Round steel rods of 6.35 mm carry 55 A across the front of a resistor bank. Each end lies on a flat connection plate, 3 mm thick and 40 mm square at that place, and your part clamps it there.

Take the middle of the connection as datum. The rod runs straight through it, parallel to two of the plate's edges, with 38 mm of its length on the plate. Two M6 x 30 bolts pass beside it, on one diagonal of a 20 mm square, so each is 10 mm from the rod's centreline. They are tightened to 2.5 Nm. Conical washers of 14 mm bear on your part at some connections, a bolt head and a sheet marker at others.

A ceramic insulator begins 25 mm from the datum, so stay within 24 mm on that side. The nut and its washer take 7 mm of bolt, and 9 mm of thread must remain for a cable lug; that leaves you 4.5 mm of thickness. The air is dusty, and the metal nearby is hot. We use 12,000 a year.

A flat plate is enough here: it bridges the rod, and the two bolts draw it down on either side. At 2.5 Nm each bolt pulls 2.5 / (0.2 × 0.006) = 2,080 N, so the rod is gripped with about 4 kN.

That makes the plate a small beam, bent over the rod. At 40 mm wide and 3.04 mm thick it sees 2,080 × 10 / 62 = 335 MPa. S355 just bears this, while S235 would yield. In a 2.5 mm sheet the stress would be 500 MPa, too much for S355 as well. The thickness chosen still leaves 10.6 mm of free thread.

The 40 mm square covers the full 38 mm of rod on the connection and stays 5 mm from the insulator. The two 6.6 mm holes lie 10 mm from the edges, so a 14 mm washer rests wholly on the metal.

The part is pierced and blanked in a compound die, with 2 mm corners, then tumbled and zinc plated.

CAD program (CadQuery, mm):

```python
"""Lead pad. Two bolts draw it on to the end of a lead-out, which lies between them on a terminal or cable plate."""

import cadquery as cq

CORNER = 2
PLATE = 3.04  # terminal plates, cable plates and lead pads, stiff enough to clamp a lead-out
PAD, HOLE_PITCH = 40, 20
BOLT_HOLE = 6.6  # M6 bolts on one diagonal
BOLT_HOLES = [(s * HOLE_PITCH / 2, -s * HOLE_PITCH / 2) for s in (-1, 1)]

plate = (
    cq.Workplane("XY")
    .rect(PAD, PAD)
    .extrude(PLATE)
    .edges("|Z")
    .fillet(CORNER)
    .faces(">Z")
    .workplane(origin=(0, 0, PLATE))
    .pushPoints(BOLT_HOLES)
    .hole(BOLT_HOLE)
)

result = plate
```
